A moulded joystick console is open underneath and needs closing. Measure from the middle of its front edge at the rim, y to the rear. Inside, the shell is 164 mm wide at the rim, with 8 mm corners; its front wall's inner face is at y = 3 and its rear wall's at about 238.8, leaning forward by 1 degree. Two posts at (±74, 14) end 1.5 mm above the rim and take 2.9 mm tapping screws from below. The rear wall has 3.2 mm holes at x = ±55, 9 mm up, and a cable bush above 20 mm. Four 12 mm rubber feet are glued on at x = ±60, y = 25 and 217. A resting hand puts about 50 N on the console. Dry bench use, 300 a year.

The closure is held from below at the front and from behind at the rear, so it is a plate with one edge turned up. I laser-cut it from 1.5 mm galvanised steel and bend it once. The zinc makes paint unnecessary on a face that nobody sees.

The plate is 163.4 mm wide, 0.3 mm clear of the shell on each side and at the front, with 8 mm corners to match. At 1.5 mm it fills the step below the posts and lies flush with the rim. Two 3.2 mm holes pass the front screws.

The rear flange is 14 mm high, below the cable bush, and only 143.4 mm wide, so it stays out of the shell's rounded corners. It has two 2.3 mm pilot holes at x = ±55, 9 mm up, and the tapping screws cut their own thread in the steel.

Beside the flange the plate's corners run on to y = 238.7, which is 0.3 mm short of the leaning rear wall where it meets the rim, at y = 239.0. A plate that stopped at y = 233.8 there would leave an opening about 5 mm wide and 10 mm long at each rear corner. Each corner is parted from the flange by a slit 1.5 mm wide that reaches forward to y = 233.8, 2 mm ahead of the bend, so that the bend stays free.

The model, in OpenSCAD:

```openscad
// Joystick floor. Its rear edge is bent up, and is screwed to the shell's wall.

$fn = 96;
eps = 0.01;

PILOT_HOLE = 2.3;  // for 2.9 tapping screws
SHEET_T = 1.5;
CONSOLE_WALL = 3;
CONSOLE_DRAFT = 1;
STICK_BOX = [170, 242, 19];
STICK_POSTS = [[-74, 14], [74, 14]];
STICK_REAR_SCREWS = [[-55, 9], [55, 9]];  // x, z
STICK_FLANGE = 14;

// y of the rear wall's outside.
function stick_rear(height) = STICK_BOX[1] - height * tan(CONSOLE_DRAFT);

x = STICK_BOX[0] / 2 - CONSOLE_WALL - 0.3;
front = CONSOLE_WALL + 0.3;
rear = stick_rear(STICK_FLANGE) - CONSOLE_WALL;
start = rear - 2 * SHEET_T;

// Points on an arc, from one angle to another.
function arc(centre, r, from, to, steps = 24) =
    [for (i = [0:steps])
        let (a = from + (to - from) * i / steps)
        centre + r * [cos(a), sin(a)]];

module plate() {
    corner = 8;
    length = STICK_BOX[1] - CONSOLE_WALL - 0.3 - front;
    slit = x - 10 + SHEET_T;

    linear_extrude(SHEET_T)
        difference() {
            translate([-x + corner, front + corner])
                offset(r = corner)
                    square([2 * (x - corner), length - 2 * corner]);
            // room for the bend, and a slit on each side of it
            translate([-slit, start - 2])
                square([2 * slit, STICK_BOX[1] - start + 2]);
        }
}

module flange() {
    bend = [start, 2 * SHEET_T];

    translate([-(x - 10), 0, 0])
        rotate([90, 0, 90])
            linear_extrude(2 * (x - 10))
                polygon(concat(
                    [[start - 10, 0]],
                    arc(bend, 2 * SHEET_T, -90, 0),
                    [[rear, STICK_FLANGE], [rear - SHEET_T, STICK_FLANGE]],
                    arc(bend, SHEET_T, 0, -90),
                    [[start - 10, SHEET_T]]
                ));
}

difference() {
    union() {
        plate();
        flange();
    }

    for (p = STICK_POSTS)
        translate([p[0], p[1], -eps])
            cylinder(d = 3.2, h = SHEET_T + 2 * eps);

    for (p = STICK_REAR_SCREWS)
        translate([p[0], rear + eps, p[1]])
            rotate([90, 0, 0])
                cylinder(d = PILOT_HOLE, h = SHEET_T + 2 * eps);
}
```
